Two 6301 ball bearings (12 x 37 x 12 mm) carry a belt drive's shaft in an aluminium block. Something must keep their outer rings apart.

The seat is a 37 mm bore, 50 mm deep, ending at a shoulder with a 31 mm opening. Both bearings go in from the open side, and a plate with a 31 mm opening closes the stack; its screws can press with up to 6 kN. On the shaft, a spacer 18 mm across and 26 mm long separates the inner rings and turns with them. The outer rings must be held at the same distance, or the balls are loaded sideways. The part doesn't turn and carries no radial load. 360 a year, three in each machine.

Two bearings take 24 of the seat's 50 mm, which leaves 26 mm, the same as the inner spacer. This length is the size that matters. The ends must also be parallel, so the part is turned, and the end left by parting off is faced.

The outside is 36.8 mm, 0.2 mm under the bore: it slides in by hand and leaves the locating to the bearings. The inside is 31 mm, like the shoulder's and the plate's openings, so it presses on the outer rings only and stays 6.5 mm clear of the turning spacer.

That leaves a 2.9 mm wall with 309 mm² of section. At 6 kN it sees 19 MPa, little for C45. Starting from tube saves boring out most of a solid bar.

The model, in OpenSCAD:

```openscad
// Outer spacer.

$fn = 96;

BALL_RACE = [12, 37, 12];
SPACER_L = 26;
RETAINER_HOLE = 31;
eps = 0.01;

OUTER_SPACER = [BALL_RACE[1] - 0.2, RETAINER_HOLE];

difference() {
    cylinder(d = OUTER_SPACER[0], h = SPACER_L);
    translate([0, 0, -eps])
        cylinder(d = OUTER_SPACER[1], h = SPACER_L + 2 * eps);
}
```
